Two photoelectric sensors, 40 × 26 × 12 mm, tell a truck whether a pallet is on its forks. They look forward from under the carriage's lower steel bar, 50 to each side of the middle and 15 above the fork tops. Each has two M3 screws 25.4 apart, level with each other. The bar's flat back begins 47 above the fork tops, and the pallet stops 85 ahead of that back. The leads come down behind the bar. The forks are slid inwards by hand and must be stopped when their inner edges are 140 from the middle; their lower hooks start 5 above the fork tops there, and a push of 300 N is likely. The yearly number is 100.

The sensors need a face, a guard and a hanger, and the forks need a stop. One folded channel gives all four. It is laser-cut from 5 mm S235, bent twice and tapped; 5 mm is also enough for the M3 threads.

The web is 280 wide over its wings, so the wings' outer faces are the stops at 140. They reach 35 forward of the bar's back. That is 23 past the sensors, which a sliding fork can't touch, and still 50 short of the pallet. A push of 300 N at a wing's tip gives 10.5 N·m / (46 × 5²/6) = 55 MPa.

The channel runs from 20 below the fork tops to 26 above. A tongue 187 wide rises from its web and overlaps the bar's back by 25, where it is welded. Between the sensors, a 20 mm hole with a grommet brings the leads through.

The part in FreeCAD (millimetres):

```python
"""Sensor bracket. Its wings guard the pallet sensors and end the forks' inward travel.

The origin is on the floor, under the middle of the bar's back; +x runs forward, and the raised forks' tops lie at z = 855.
"""

import FreeCAD as App
import Part
from FreeCAD import Vector

RAISED = 775


def grid(xs, ys):
    return [(x, y) for x in xs for y in ys]


def both(*values):
    return [side * v for v in values for side in (-1, 1)]


def shifted(points, *origins):
    return [(x + u, y + v) for u, v in origins for x, y in points]


FORK_T = 45
FORK_TOP = 80 + RAISED
FORK_DROP = 76
CARRIAGE_Z = FORK_TOP - FORK_T + FORK_DROP
LIP_H = 16
SENSOR_HOLES = grid([0], both(12.7))
PALLET_SENSOR_AT, SENSOR_BRACKET, BRACKET_WING = grid(both(50), [FORK_TOP + 15]), (280, 46, 5), 35  # level with a pallet's middle block and deck
BRACKET_Z = FORK_TOP - 20
LEAD_HOLE = 20
BRACKET_PORT_Z = PALLET_SENSOR_AT[0][1]


def block(x0, x1, y0, y1, z0, z1):
    return Part.makeBox(x1 - x0, y1 - y0, z1 - z0, Vector(x0, y0, z0))


def round_back(box, r):
    """Round the two upright edges at the back of a box."""
    x0 = box.BoundBox.XMin
    edges = [e for e in box.Edges if all(abs(v.X - x0) < 0.01 for v in e.Vertexes)
             and abs(e.Vertexes[0].Y - e.Vertexes[1].Y) < 0.01]
    return box.makeFillet(r, edges)


def holes(d, at):
    """Cutters along x through the bracket's back, at points (y, z)."""
    return [Part.makeCylinder(d / 2, 3 * t, Vector(-2 * t, y, z), Vector(1, 0, 0)) for y, z in at]


(wide, high, t), half = SENSOR_BRACKET, SENSOR_BRACKET[0] / 2

outer = round_back(block(-t, BRACKET_WING, -half, half, BRACKET_Z, BRACKET_Z + high), 2 * t)
inner = round_back(block(0, BRACKET_WING + t, -half + t, half - t, BRACKET_Z - t, BRACKET_Z + high + t), t)
bracket = outer.cut(inner)

tab = block(-t, 0, -wide / 3, wide / 3, BRACKET_Z + high, CARRIAGE_Z + LIP_H + 25)  # welded behind the lower bar
bracket = bracket.fuse(tab).removeSplitter()

cutters = holes(3, shifted([(y, x) for x, y in SENSOR_HOLES], *PALLET_SENSOR_AT))
cutters += holes(LEAD_HOLE, [(0, BRACKET_PORT_Z)])
bracket = bracket.cut(cutters)

result = bracket
Part.show(result)
```
